A fitter checks a drive belt in a robot's base by plucking it and listening. This lid closes the two windows used for that.

- Seat: a flat pad, about 57 mm square, on a vertical wall.
- Windows: each 15 mm wide and 42 mm high, 6 to 21 mm left and right of the pad's centre.
- An M5 thread sits at the centre, in the rib between the windows.
- A 1 mm nitrile gasket lies under the lid and should be squeezed to 0.8 mm all round.
- Damp air, soil and spray outside.
- It must open quickly with one hand tool, about 50 mm from a conveyor frame.
- 1,500 a year.

One central screw makes this the quickest lid to open, but the pressure must then reach the corners through the plate itself. That settles the thickness. I use 3.04 mm DC01, since a sheet half as thick would be only an eighth as stiff.

The outline is 56 mm square with 7 mm corners. It stays within the pad and leaves a sealing band 7 mm wide outside the windows. The 5.5 mm hole clears the M5 screw. A flat blank with one hole needs no tool of its own, so it is laser-cut, tumbled to take off the sharp edges, and powder-coated against rust.

The model, in build123d:

```python
"""Belt hatch."""

import math
from build123d import *

HATCH_SHEET = 3.04
CLEARANCE = {2.5: 2.9, 3: 3.4, 4: 4.5, 5: 5.5, 6: 6.6, 12: 13.5}
BELT_HATCH_SIDE = 56


def polar(radius, angle):
    return radius * math.cos(math.radians(angle)), radius * math.sin(math.radians(angle))


def corners(u, v, centre=(0, 0)):
    return [(centre[0] + a * u, centre[1] + b * v) for a, b in ((1, 1), (-1, 1), (-1, -1), (1, -1))]


def hull(plane, circles, inset=0):
    """Arcs and their tangents round circles (u, v, radius), anticlockwise; a negative radius is hollow."""
    circles = [(Vector(u, v), r - inset) for u, v, r in circles]
    normals = []
    for (a, ra), (b, rb) in zip(circles, circles[1:] + circles[:1]):
        normals.append(math.degrees(math.atan2((b - a).Y, (b - a).X) - math.acos((ra - rb) / (b - a).length)))
    edges = []
    for k, (centre, r) in enumerate(circles):
        start, end = normals[k - 1], normals[k]
        sweep = (end - start) % 360 if r > 0 else -((start - end) % 360)
        arc = [centre + Vector(polar(r, start + sweep * part)) for part in (0, 0.5, 1)]
        following, radius = circles[(k + 1) % len(circles)]
        edges += [Edge.make_three_point_arc(*arc), Edge.make_line(arc[2], following + Vector(polar(radius, end)))]
    return plane * Wire(edges)


def rounded_box(plane, u0, u1, v0, v1, radius):
    return hull(plane, [(u, v, radius) for u, v in corners((u1 - u0) / 2 - radius, (v1 - v0) / 2 - radius, ((u0 + u1) / 2, (v0 + v1) / 2))])


def centred_box(plane, width, length, radius):
    return rounded_box(plane, -width / 2, width / 2, -length / 2, length / 2, radius)


def holes(points, diameter):
    """Round holes for a sketch."""
    return [Face(Wire.make_circle(diameter / 2, Plane((x, y, 0)))) for x, y in points]


outline = centred_box(Plane.XY, BELT_HATCH_SIDE, BELT_HATCH_SIDE, 7)
cut_outs = holes([(0, 0)], CLEARANCE[5])
thickness = HATCH_SHEET

with BuildPart() as plate:
    with BuildSketch():
        add(Face(outline))
        add(cut_outs, mode=Mode.SUBTRACT)
    extrude(amount=thickness)

result = plate.part
```
